This part holds a gearmotor behind a frame plate and slides along it to set a drive chain.

Datum: the gearbox axis, with a reference line through it that rises 13° forward.

- Gearbox face: 38 mm pilot, 2 mm high; four M5 threads, 12 deep, on a 52 mm circle at 45° to the line.
- A sprocket hub of 26 mm begins 2.5 mm from that face.
- Through slots in the plate come two M8 screws on the line, 34 ahead and 37.5 behind, and two M5 screws 33 behind, 13 either side of it.
- Travel: 0.5 mm forward, 2 back.
- Two 25 mm bars cross nearby: 49.2 ahead and 15.5 below the line; 59.5 behind and 9.6 above it.
- Two 28 mm track rollers turn beneath: 10.3 ahead and 46 below the line; 45.2 behind and 33.2 below it.
- Peak loads: 59 N m of motor reaction, 2.6 kN of chain pull. The M8 screws also clamp a bridge beyond the sprocket, whose bearing takes three quarters of that pull.
- Made 4,000 times a year.

The carrier has to be a nut for four clamp screws and a flange for the gearbox, with a clean sliding face between.

I make it of 6061, 12 mm thick. That gives the M8 screws a thread 1.5 times their diameter. It also lets the gearbox screws' heads sink 6 mm, below the sliding face, with 6 mm left under them. At peak the motor's reaction puts 59 / (4 x 0.026) = 570 N on each of those screws. The quarter of the chain's pull that the bridge leaves to the gearbox adds up to 2,600 / 4 / 4 = 160 N, so each takes 730 N at most.

The 38 mm bore goes right through. It centres the gearbox on its pilot and leaves room for the sprocket's hub.

The outline is stretched round the screw positions like a band, with 7.5 mm of metal round each clamp screw's centre. With the carrier fully forward, this passes the front bar by about 1 mm. Fully back, it passes the rear roller by 1.5 mm.

The outline is laser cut; pilot, threads and counterbores are milled.

The part in CadQuery (millimetres):

```python
"""Motor carrier."""

from math import asin, atan2, cos, degrees, hypot, radians, sin
import cadquery as cq

LEAD_IN = 0.5  # at the mouths of bores
PILOT_D = 38
MOTOR_PCD = 52
CARRIER_T = 12
CARRIER_HALF = 27
CARRIER_R = 7.5
CARRIER_POSTS, CARRIER_CLAMPS = ((-37.5, 0), (34, 0)), ((-33, -13), (-33, 13))  # M8 and M5


def polar(r, angle):
    return r * cos(radians(angle)), r * sin(radians(angle))


MOTOR_SCREWS = [polar(MOTOR_PCD / 2, 45 + 90 * k) for k in range(4)]


def hull(circles):
    """The outline of a band stretched over the circles, which are given counter-clockwise as centre and radius."""
    normals = []
    for k, ((x, y), r) in enumerate(circles):
        (x0, y0), r0 = circles[k - 1]
        dx, dy = x - x0, y - y0
        normals.append(degrees(atan2(dy, dx) + asin((r0 - r) / hypot(dx, dy))) - 90)

    def on_circle(k, angle):
        (x, y), r = circles[k]
        dx, dy = polar(r, angle)
        return x + dx, y + dy

    outline = cq.Workplane("XY").moveTo(*on_circle(-1, normals[0]))
    for k, start in enumerate(normals):
        sweep = (normals[(k + 1) % len(circles)] - start) % 360
        outline = (
            outline.lineTo(*on_circle(k, start))
            .threePointArc(on_circle(k, start + sweep / 2), on_circle(k, start + sweep))
        )
    return outline.close()


def carrier_outline():
    corners = [(at, CARRIER_HALF - abs(at[1])) for at in MOTOR_SCREWS]
    (back, front), (low, high) = ([(at, CARRIER_R) for at in ats] for ats in (CARRIER_POSTS, CARRIER_CLAMPS))
    return hull([front, *corners[:2], high, back, low, *corners[2:]])


# z = 0 lies on the gearbox; its top slides on the outer plate
carrier = (
    carrier_outline()
    .extrude(CARRIER_T)
    .faces(">Z")
    .workplane(origin=(0, 0, CARRIER_T))
    .hole(PILOT_D)
    .faces("<Z")
    .edges(cq.selectors.RadiusNthSelector(-1))
    .chamfer(LEAD_IN)
    .faces(">Z")
    .workplane(origin=(0, 0, CARRIER_T))
    .pushPoints(MOTOR_SCREWS)
    .cboreHole(5.5, 9.5, CARRIER_T / 2)
)
for places, d in ((CARRIER_POSTS, 8), (CARRIER_CLAMPS, 5)):
    carrier = (
        carrier.faces(">Z")
        .workplane(origin=(0, 0, CARRIER_T))
        .pushPoints(places)
        .hole(d)  # tapped
    )

result = carrier
```
